Job: close the front of a bearing housing on a water pump, hold the bearing's outer ring in place and carry a shaft seal that keeps spray out and grease in. 300 a year.

Datum is the housing's flat front face, 112 mm across. Its bore is 80 mm, and the bearing's outer ring begins 10 mm inside. Four M6 tapped holes lie on a 93 mm circle. The shaft is 34 mm across; a retaining ring on it, up to 44 mm across, turns directly in front of the bearing's inner ring. The lip seal is 34 × 52 × 8 mm.

A rubber slinger turns 25 mm in front of the datum. The water's thrust, up to 900 N, presses the bearing away from this piece, which only has to stop it from coming back. Seal leakage may splash here.

Three diameters have to agree: the housing bore, the lip seal and the shaft. The cap starts as a sand-cast iron blank; spigot, groove and seal seat are then cut in one chucking so that they share an axis.

The spigot is 79.92 mm across and 10 mm long, so it ends at the bearing's outer ring. It is hollow to 68 mm, which clears the turning retaining ring and touches only the outer ring. An O-ring groove, 3.4 mm wide and 76 mm at its floor, keeps splashes out of the housing.

The 52 mm seal seat opens toward the bearing, so the seal is pressed in from the inside. A 3 mm wall with a 36 mm hole stops it and shields the lip.

The flange is 108 mm across and 10 mm thick, with 6.6 mm holes for the M6 bolts. It stays 15 mm clear of the slinger.

The model, in build123d:

```python
"""Bearing cap. Its spigot locates the fixed bearing's outer ring, and the inner lip seal is pressed in from that side"""

import math
from build123d import *

M6_CLEAR = 6.6
CORNER_ANGLES = range(45, 360, 90)
SPIGOT_PLAY = 0.08
FIXED_BEARING, FIXED_FRONT = (35, 80, 34.9, 49.4), -147  # 3307: bore, outside, width, over the inner ring
CAP_X, CAP_T, CAP_D, CAP_BOLT_R, CAP_ORING = -137, 10, 108, 46.5, (76, 2.5)
CAP_GROOVE_AT, CAP_GROOVE_W, CAP_LIP_AT = -5, 3.4, 7  # from the cap's joint face
FRONT_LIP = (34, 52, 8)
ON_FLOOR = (Align.CENTER, Align.CENTER, Align.MIN)


def outline(corners, plane=Plane.XY):
    """A closed sketch through corners (u, v) or (u, v, radius)."""
    with BuildSketch(plane) as sketch:
        Polygon(*[corner[:2] for corner in corners], align=None)
        for radius in sorted({corner[2] for corner in corners if corner[2:]}):
            rounded = [corner[:2] for corner in corners if radius in corner[2:]]
            fillet(sketch.vertices().filter_by(lambda vertex: any(math.dist(at, (vertex.X, vertex.Y)) < 0.001 for at in rounded)), radius)
    return sketch.sketch


def turned(outside, inside):
    """The half section of a round piece on the z axis; both lists of corners (r, z) start at the same end."""
    return outline([*outside, *reversed(inside)], Plane.XZ)


def ring(bore, outside, length):
    with BuildPart() as piece:
        Cylinder(outside / 2, length, align=ON_FLOOR)
        Hole(bore / 2)
    return piece.part


FIXED_R = FIXED_BEARING[1] / 2
CAP_END, CAP_SPIGOT_R, CAP_LIP_R = FIXED_FRONT - CAP_X, FIXED_R - SPIGOT_PLAY / 2, FRONT_LIP[1] / 2
CAP_OUTSIDE = [(CAP_SPIGOT_R - 0.5, CAP_END), (CAP_SPIGOT_R, CAP_END + 1), (CAP_SPIGOT_R, 0, 0.5), (CAP_D / 2 - 0.5, 0), (CAP_D / 2, 0.5),
               (CAP_D / 2, CAP_T - 1), (CAP_D / 2 - 1, CAP_T)]
CAP_INSIDE = [(34.5, CAP_END), (34, CAP_END + 0.5), (34, -3, 1), (CAP_LIP_R + 0.5, -3), (CAP_LIP_R, -1.5), (CAP_LIP_R, CAP_LIP_AT, 0.5),
              (18, CAP_LIP_AT), (18, CAP_T)]

with BuildPart() as cap:
    revolve(turned(CAP_OUTSIDE, CAP_INSIDE))
    with Locations((0, 0, CAP_GROOVE_AT - CAP_GROOVE_W / 2)):
        add(ring(CAP_ORING[0], CAP_D, CAP_GROOVE_W), mode=Mode.SUBTRACT)
    with PolarLocations(CAP_BOLT_R, len(CORNER_ANGLES), CORNER_ANGLES[0]):
        Hole(M6_CLEAR / 2)

result = cap.part
```
